The round housing of an underwater cutter head is open at the top, and this part covers it.
- The housing's bore is 310 mm. A flat steel ring, 9.5 mm thick and 264 mm inside, lies flush with its upper end and can be drilled and tapped.
- A stainless suction pipe, 63.5 mm outside with a 2.5 mm wall, passes through the cover 37 mm off the housing's axis. The cover carries it, together with a hose coupling above.
- Water fills the housing, so both sides are at the same pressure.
- The cover and pipe must lift out together, to reach the motor inside.
- Make 30 a year, for silty fresh water.

With water on both sides the cover holds no pressure; it only keeps out debris and carries the pipe. A flat disc of 3 mm S355 is enough, and its thickness is close to the pipe's 2.5 mm wall, so the two weld together without burning through the thinner one.

The disc is 308 mm across, which covers the ring and stays inside the housing's edge. Six 9 mm holes for M8 bolts lie on a 143 mm radius, about the middle of the ring's 23 mm width.

The pipe's hole is 63.7 mm, 37 mm off centre, so the pipe slides through and is welded round. With the hose uncoupled, cover, pipe and coupling then come out as one piece when six bolts are undone. The laser cuts everything in one pass, and there is nothing to bend or machine.

CAD program (FreeCAD, mm):

```python
"""Head lid."""

import FreeCAD as App
import Part
from FreeCAD import Vector
from math import cos, radians, sin

T3 = 3.04
WELD_PLAY = 0.2
CLEAR = {3: 3.4, 4: 4.5, 6: 6.6, 8: 9, 10: 11, 12: 13.5, 16: 17.5}
HOSE_BORE = 63.5
PUMP_V = 293
HEAD_V = 330
NECK_AT = (PUMP_V - HEAD_V, 0)
HEAD_LID_D = 308
HEAD_LID_BOLT_R = 143
HEAD_LID_BOLTS = 6


def polar(r, angle, centre=(0, 0)):
    return centre[0] + r * cos(radians(angle)), centre[1] + r * sin(radians(angle))


def circle_of(r, count, start=0):
    return [polar(r, start + 360 * k / count) for k in range(count)]


HEAD_LID_HOLES = circle_of(HEAD_LID_BOLT_R, HEAD_LID_BOLTS, 30)

piece = Part.makeCylinder(HEAD_LID_D / 2, T3)
holes = [Part.makeCylinder(CLEAR[8] / 2, T3 + 2, Vector(x, y, -1)) for x, y in HEAD_LID_HOLES]
holes.append(Part.makeCylinder((HOSE_BORE + WELD_PLAY) / 2, T3 + 2, Vector(*NECK_AT, -1)))

result = piece.cut(holes)
Part.show(result)
```
